One shaft opens and closes all three poles of a circuit breaker, swinging about 51°. The poles must touch together. Sizes count along the shaft from the middle pole.

- Bearings: two, split, bore 25.1 mm, 23.5 mm wide, at ±60.
- Steel crank plates, bore 25.1 mm: a pair at each pole, 7.8 mm either side of 0 and ±120; single ones at ±74.5, 26.3 and 87. They must never slip.
- Load: each pole pushes back with about 620 N on a 32 mm crank. The drive acts at the middle pole.
- Switch cams: from 140 to 160.3 at both ends, with a flatted bore, 25 mm round and 22 mm across the flats, and a 3 mm cross pin at 150.15.
- Switch brackets: forks 12.2 mm wide, from 160.6 to 162.6 at both ends, must be centred on the shaft.
- Housing walls: ±176.
- 4,000 a year.

Stiffness matters here, since the outer poles are driven from the middle. An outer pole twists the shaft with at most 620 × 0.032 ≈ 20 N·m over 104 mm. At 25 mm diameter that turns it by 0.039°, or 0.02 mm at the crank's pin, so the poles keep in step.

Stress at the outer bearings is low. A pole hangs 48 mm beyond each: 620 × 48 = 30 N·m, or about 19 MPa. Strong alloy steel would be no stiffer. S355 welds well, and welded cranks can't slip.

- The shaft is turned to one diameter between the cams, without shoulders, so every crank slides on from an end.
- Flats 22 mm across, from 140 mm outward, take the cams' turning force. A pin through a 3 mm cross hole holds each cam in place.
- A 12 mm spigot, 3 mm long, stands on each end. The switch brackets fork over it, and so line up with the shaft itself.
- Chamfers of 1 mm lead the cams on.

The model, in CadQuery:

```python
"""Switching shaft."""

import cadquery as cq

SIDES = (-1, 1)  # right, left

SHAFT_D = 25
SHAFT_FLATS = 22
SHAFT_Y = 160.3
AUX_Y = 140
SPIGOT_D = 12
SPIGOT_L = 3
AUX_CAM_Y = (AUX_Y + SHAFT_Y) / 2
FLAT_CUT = 9

shaft = cq.Workplane("XY").cylinder(2 * SHAFT_Y, SHAFT_D / 2).edges("%CIRCLE").chamfer(1)
spigots = (
    cq.Workplane("XY")
    .cylinder(2 * (SHAFT_Y + SPIGOT_L), SPIGOT_D / 2)
    .edges("%CIRCLE")
    .chamfer(0.3)
)

# Two flats at each end of the shaft
flats = (
    cq.Workplane("YZ")
    .rarray(SHAFT_FLATS + FLAT_CUT, 2 * AUX_CAM_Y, 2, 2)
    .rect(FLAT_CUT, SHAFT_Y - AUX_Y)
    .extrude(20, both=True)
)

# Cross holes through the flats
holes = (
    cq.Workplane("XZ")
    .pushPoints([(0, s * AUX_CAM_Y) for s in SIDES])
    .circle(3 / 2)
    .extrude(SHAFT_D / 2, both=True)
)

result = shaft.union(spigots).cut(flats).cut(holes)
```
